Behind the upper wheel of a band saw a pointer shows the blade's tension, and its scale, a plate of 48 x 47 x 0.46 mm, needs a carrier on the housing's back wall. From the wall's inner face, the pointer sweeps at 57.5 mm, the wheel turns at 63.3 mm, and a stiffening rib stands 49.3 mm high; sideways from the axle, the scale spans 113 to 161 mm, the rib 134 to 151 mm, and the room between a slide's keeper and the column 58.5 to 172 mm. The scale lies 103 to 150 mm below the axle and is the only load, and the saw sells 3,000 a year.

The rib stands right behind the scale, so the carrier has to step over it. I fold a channel from 1.52 mm DC01, laser-cut, with two legs that are welded to the wall. The sheet carries only a thin plate, so it needs no more.

The legs stand 108 mm apart over their outsides, one on each side of the rib. That leaves 1.5 mm to the keeper and 4 mm to the column. Between them the face passes 5 mm in front of the rib.

The face lies 55.9 mm from the wall. With the scale glued on, the pointer passes 1.2 mm in front of it, close enough to be read from a slant without much error, and an upright wheel runs 7.5 mm from the sheet. A height of 64 mm holds the whole scale.

The model, in build123d:

```python
"""Scale bridge. Carries the tension scale just behind the wheel.
Drawn in its place in the saw: the wheel's axle is at x = -38, z = 1623, the wall's inner face at y = INSIDE_Y, and the wheel lies toward +y."""

from build123d import *

ADD = Mode.ADD
STAND_T = 1.52
WALL_T = 2.66
BACK_Y = 48
INSIDE_Y = BACK_Y + WALL_T
SCALE_PLATE_Y, SCALE_PLATE_X, SCALE_PLATE_Z = 105, (22, 130), (1460, 1524)


def xy(z):
    return Plane.XY.offset(z)


def figure(points, mode=ADD):
    """Adds a polygon to the sketch; a third number rounds that corner."""
    face = Face(Wire.make_polygon([p[:2] for p in points]))
    for p in points:
        if len(p) > 2:
            face = face.fillet_2d(p[2], [face.vertices().sort_by_distance(p[:2])[0]])
    add(face, mode=mode)


def bent(points, t, radius=1):
    """Adds the section of a folded sheet: the points run along one face, the metal lies to their left; the inside radius is in thicknesses."""
    r = radius * t
    p = [Vector(*q) for q in points]
    ways = [(b - a).normalized() for a, b in zip(p, p[1:])]
    left = [Vector(-w.Y, w.X) for w in ways]
    near, far = [points[0]], [tuple(p[0] + left[0] * t)[:2]]
    for k in range(1, len(p) - 1):
        outer = ways[k - 1].cross(ways[k]).Z > 0
        q = p[k] + (left[k - 1] + left[k]) * (t / (1 + left[k - 1].dot(left[k])))
        near.append((*points[k], r + t if outer else r))
        far.append((q.X, q.Y, r if outer else r + t))
    figure(near + [points[-1], tuple(p[-1] + left[-1] * t)[:2]] + far[::-1])


(x0, x1), (z0, z1), face = SCALE_PLATE_X, SCALE_PLATE_Z, SCALE_PLATE_Y + STAND_T
with BuildPart() as part:
    with BuildSketch(xy(z0)):
        bent([(x1, INSIDE_Y), (x1, face), (x0, face), (x0, INSIDE_Y)], STAND_T)
    extrude(amount=z1 - z0)

result = part.part
```
